- This wall closes the outer side of an electronics tower and carries the controller.
- Datum: middle of the wall at the base's top, y across, z up.
- Base, 4 mm thick: slots 4.2 mm wide at y = ±53.9 to ±74.1.
- Side panels: flat inner faces at y = ±82, already glued in place.
- Lid, 4 mm thick, underside at z = 92: edge notches at y = ±8.9 to ±27.1, ±44.9 to ±63.1 and from ±77.9 outward.
- Controller, on edge on the outside: M3 fixings at (y, z) = (-37, 33.5), (15.1, 38.6), (15.1, 66.5) and (45.5, 33.5). With its driver board it weighs about 0.1 kg; plugs are pushed on by hand.
- Six leads, 2 to 4.5 mm thick, already lie across the wall's line between y = -40 and 47, up to z = 14; a seventh follows later.
- The wall goes in after side panels and leads, from above, with the boards on it; the lid follows.
- One a year, dry room.

The order of assembly shapes this wall. It drops between two fixed panels, so its sides are plain edges at ±81.9 mm with no fingers. That puts 163.8 mm of wall into a gap of 164 mm, with 0.1 mm of play on each side. At the full 164 mm it would have none and might jam. Only the two tabs below and the fingers above locate it.

The leads are there first, so their opening must be open at the bottom: 96 mm wide and 18 mm high, dropped over them like a bridge. That leaves a leg 33.9 mm wide on each side, with the tab in it and 6 mm of wood between tab and opening.

Laser-cut 4 mm plywood fits the slots. It also puts the four board holes in the same cut as the tabs, so the controller's place needs no marking out. The holes are 3.4 mm for M3 screws. The lowest lie 15.5 mm above the opening, in full sheet, where a hand pushing on a plug is well supported.

The model, in build123d:

```python
"""Tower wall, drawn flat: x is the brief's y, y is its z plus 12, and +z faces out of the tower."""

from build123d import *

PLY = 4
FOOT = 8
BASE_W = 172
DECK = FOOT + PLY  # top of the base
INSIDE = BASE_W / 2 - PLY  # inner face of the side panels
PLAY = 0.1  # between the wall and each side panel
EDGE = INSIDE - PLAY  # side edge of the wall
RIM = 108  # top of the tower
LID_FINGERS = [(9, 27), (45, 63), (78, BASE_W / 2)]  # along x, each side of the middle
TOWER_TAB = (54, 74)
TOWER_WAY = (48, 30)
BOARD_Y = -51
BOARD_Z = 43
BOARD_HOLES = [(14, 2.5), (66.1, 7.6), (66.1, 35.5), (96.5, 2.5)]  # Arduino Mega
CLEAR = {3: 3.4, 4: 4.5}  # clearance holes


def span(x0, x1, y0, y1):
    """A rectangle between two x and two y."""
    return Pos((x0 + x1) / 2, (y0 + y1) / 2) * Face.make_rect(abs(x1 - x0), abs(y1 - y0))


def both(spans):
    """Spans along x, on each side of the middle."""
    return [*spans, *[(-b, -a) for a, b in spans]]


with BuildPart() as wall:
    with BuildSketch():
        add(span(-EDGE, EDGE, DECK, RIM - PLY))
        for a, b in both([TOWER_TAB]):
            add(span(a, b, FOOT, DECK))
        for a, b in both(LID_FINGERS):
            add(span(max(a, -EDGE), min(b, EDGE), RIM - PLY, RIM))
        add(span(-TOWER_WAY[0], TOWER_WAY[0], DECK, TOWER_WAY[1]), mode=Mode.SUBTRACT)
        with Locations(*[(BOARD_Y + u, BOARD_Z + v) for u, v in BOARD_HOLES]):
            Circle(CLEAR[3] / 2, mode=Mode.SUBTRACT)
    extrude(amount=PLY)

result = wall.part
```
